This cover closes the cable room in a robot's cast elbow and carries the M40 gland through which the harness enters. From the gland's centre, and seen from inside the elbow, the opening's corners lie at (48, 87), (-58, 87), (-58, 61), (-2, -68), (31, -68) and (48, -51) mm, with a flat rim at least 11 mm wide round it that can be tapped. The gland's flange is 64 mm across outside, and its nut 48 mm across flats inside. Live connectors sit behind, so the cover needs an earth connection of its own on the inside. Someone may tug the harness with 150 N, and the rim carries a gasket against dust and spatter. The yearly need is 400.

A flat cover is enough, so I laser-cut it from 2 mm DC01 and powder-coat it. Its outline follows the opening 11 mm outside it, which covers the rim without overhanging.

The gland's hole is 40.5 mm, half a millimetre over its thread. Five M4 screws sit on the rim: two at the top corners, one on the right edge, one at the foot, and one on the slanting edge at (-37, 1). That last one is close to the gland and holds the plate where the harness pulls. Its head still clears the gland's flange by about 1.5 mm.

The earth connection is an M5 stud, pressed in flush from outside through a 5 mm hole at (10, 36). Its thread points inward, where a ring terminal and nut go on before the cover closes. The coating is masked there, because a painted contact would not earth the plate.

The model, in OpenSCAD:

```openscad
/* Elbow side plate, drawn as seen from inside the elbow: the gland's centre lies at (128, 137), and z = 0 is the outer face. */

$fn = 96;

CLEARANCE = 4.5;  // M4
SHEET = 2;
EARTH_STUD = 5;

ELBOW_PLATE = [[187, 235, 4], [59, 235, 4], [59, 196, 6], [119, 58, 6], [164, 58, 6], [187, 81, 6]];
ELBOW_PLATE_BOLTS = [[181.5, 229.5], [65, 229.5], [181.5, 140], [123, 64], [91, 138]];
GLAND_AT = [128, 137];
GLAND_HOLE = 40;  // M40 conduit gland
ELBOW_STUD = [138, 173];

function xy(c) = [c[0], c[1]];
function unit(v) = v / norm(v);

// The arc of radius r that rounds corner b between a and c, counterclockwise.
function fillet(a, b, c, r) =
    let (
        u = unit(a - b),
        v = unit(c - b),
        half = acos(u * v) / 2,
        centre = b + unit(u + v) * r / sin(half),
        first = b + u * r / tan(half) - centre,
        start = atan2(first[1], first[0]),
        turn = 180 - 2 * half,
        steps = ceil($fn * turn / 360)
    )
    [for (i = [0:steps]) centre + r * [cos(start + turn * i / steps), sin(start + turn * i / steps)]];

// A convex face through counterclockwise corners [u, v, radius].
module outline(corners) {
    n = len(corners);
    polygon([
        for (i = [0:n - 1])
            each fillet(xy(corners[(i + n - 1) % n]), xy(corners[i]), xy(corners[(i + 1) % n]), corners[i][2])
    ]);
}

module disc(d, at) {
    translate(at) circle(d = d);
}

// A flat piece from z = 0 up, with clearance holes for the screws that hold it.
linear_extrude(SHEET)
    difference() {
        outline(ELBOW_PLATE);
        for (p = ELBOW_PLATE_BOLTS)
            disc(CLEARANCE, p);
        disc(GLAND_HOLE + 0.5, GLAND_AT);
        disc(EARTH_STUD, ELBOW_STUD);
    }
```
